The rear end of a servo motor's shaft is a separate piece, since our lathes take only 300 mm. Measure from the motor's mounting face, backward.

The front shaft ends at 245 with a socket of 22, 29 deep. The rotor core continues over both pieces to 276.5, followed by an end plate of 34 bore to 282.5. The core's bore is 34.1, with a driving tab 7.8 wide reaching in to 15.7 from the axis.

A bearing of 25 bore sits from 298 to 313. The shaft then passes a 24 mm hole that ends at 320. A feedback hub, 12 bore and 18 long, starts at 327. It needs a fixed angle, from a 4 x 4 x 10 key, and is clamped by a washer of 2 and an M10 x 1 nut 11.4 high.

The joint must bear 5 N m and, with a margin, 25 N m of bending; the bearing carries 200 N. Every seat must share the front shaft's axis. We make 3,000 a year.

Every feature but the keyways is round, so I turn the tail from C45, which can be copper-brazed.

Its spigot is 21.94 x 25, which leaves 0.03 mm all round for copper filler. At 11 mm radius, 5 N m is 455 N over 1,700 mm², or 0.3 MPa. Bending of 25 N m gives 24 MPa in the spigot.

From 245 a seat of 33.9 carries the core. The diameters then fall toward the rear, so bearing and hub slide on from behind: 30 as the bearing's shoulder, 25 for its seat, 20 through the hole, 12 for the hub. The step at 327 stops the hub.

The thread runs to 360, just past the nut. Keyways are milled and seats ground only after brazing; a 60° centre in the end lets both pieces turn on one axis.

CAD program (CadQuery, mm):

```python
"""Tail shaft."""

from math import radians, tan
import cadquery as cq

LEAD_IN = 0.6
REAR_BEARING, REAR_BEARING_Z = (25, 52, 15), 298  # 6205-2RS, floating
SHEET_T, SHEETS, STACK_Z = 0.5, 450, 51.5
STACK_L = SHEETS * SHEET_T
STACK_END_Z = STACK_Z + STACK_L
CORE_BORE = 34
DRIVE_KEY_W, DRIVE_KEY_DEPTH, KEYWAY_RUN_OUT = 8, 1.5, 4
END_WEB = 6
BEARING_FIT, SLIDE_FIT, GLUE_FIT = 0.01, 0.03, 0.1
SEAT_D = CORE_BORE - GLUE_FIT
COLLAR_D, SHOULDER_D, NECK_D, STUB_D = 38, 30, 20, 12
STUB_THREAD, STUB_PITCH, STUB_RELIEF_D, SHAFT_END_Z, CENTRE_DEPTH = 10, 1, 8.4, 360, 2.8
KEY_W = 4
KEY_L = 10
KEY_DEPTH = 2.5
SEAT_END_Z = STACK_END_Z + END_WEB + 2
NECK_Z = REAR_BEARING_Z + REAR_BEARING[2] + 1
JOINT_Z, JOINT_D, JOINT_L, JOINT_PLAY = 245, 22, 25, 0.06
TACHO_HUB_Z = 327
TACHO_HUB_L = 18
THREAD_Z, KEY_Z = TACHO_HUB_Z + TACHO_HUB_L - 1, TACHO_HUB_Z + (TACHO_HUB_L - KEY_L) / 2
THREAD_RELIEF = (STUB_RELIEF_D, THREAD_Z, THREAD_Z + 2 * STUB_PITCH)
CORE_KEYWAY = (DRIVE_KEY_W, CORE_BORE / 2 - DRIVE_KEY_DEPTH, STACK_Z - DRIVE_KEY_W / 2 - 1, SEAT_END_Z + KEYWAY_RUN_OUT)
TACHO_KEYWAY = (KEY_W, STUB_D / 2 - KEY_DEPTH, KEY_Z, KEY_Z + KEY_L)


def tail_steps():
    """Diameter, start and end of each step of the tail, from its spigot."""
    return [(JOINT_D - JOINT_PLAY, JOINT_Z - JOINT_L, JOINT_Z), (SEAT_D, JOINT_Z, SEAT_END_Z), (SHOULDER_D, SEAT_END_Z, REAR_BEARING_Z),
            (REAR_BEARING[0] + BEARING_FIT, REAR_BEARING_Z, NECK_Z), (NECK_D, NECK_Z, TACHO_HUB_Z), (STUB_D - SLIDE_FIT, TACHO_HUB_Z, THREAD_Z), (STUB_THREAD, THREAD_Z, SHAFT_END_Z)]


def stepped_outline(steps):
    """Radius and Z along a stepped shaft; each step has a lead-in on the side away from the largest."""
    corners, largest = [(0, steps[0][1])], max(steps)
    for d, start, end in steps:
        r = d / 2
        corners += [(r - LEAD_IN, start), (r, start + LEAD_IN)] if start <= largest[1] else [(r, start)]
        corners += [(r, end - LEAD_IN), (r - LEAD_IN, end)] if start >= largest[1] else [(r, end)]
    return corners + [(0, steps[-1][2])]


def ring_groove(d, start, end):
    return cq.Workplane("XY", origin=(0, 0, start)).circle(COLLAR_D).circle(d / 2).extrude(end - start)


def keyway(width, floor, start, end):
    return cq.Workplane("ZX", origin=(0, floor, (start + end) / 2)).slot2D(end - start, width).extrude(COLLAR_D)


tail = (
    cq.Workplane("XZ")
    .polyline(stepped_outline(tail_steps()))
    .close()
    .revolve(360, (0, 0, 0), (0, 1, 0))
    .cut(ring_groove(*THREAD_RELIEF))
)
for way in (CORE_KEYWAY, TACHO_KEYWAY):
    tail = tail.cut(keyway(*way))

# centre for grinding
centre = cq.Solid.makeCone(
    CENTRE_DEPTH * tan(radians(30)), 0, CENTRE_DEPTH,
    pnt=cq.Vector(0, 0, SHAFT_END_Z), dir=cq.Vector(0, 0, -1),
)
result = tail.cut(cq.Workplane(obj=centre))
```
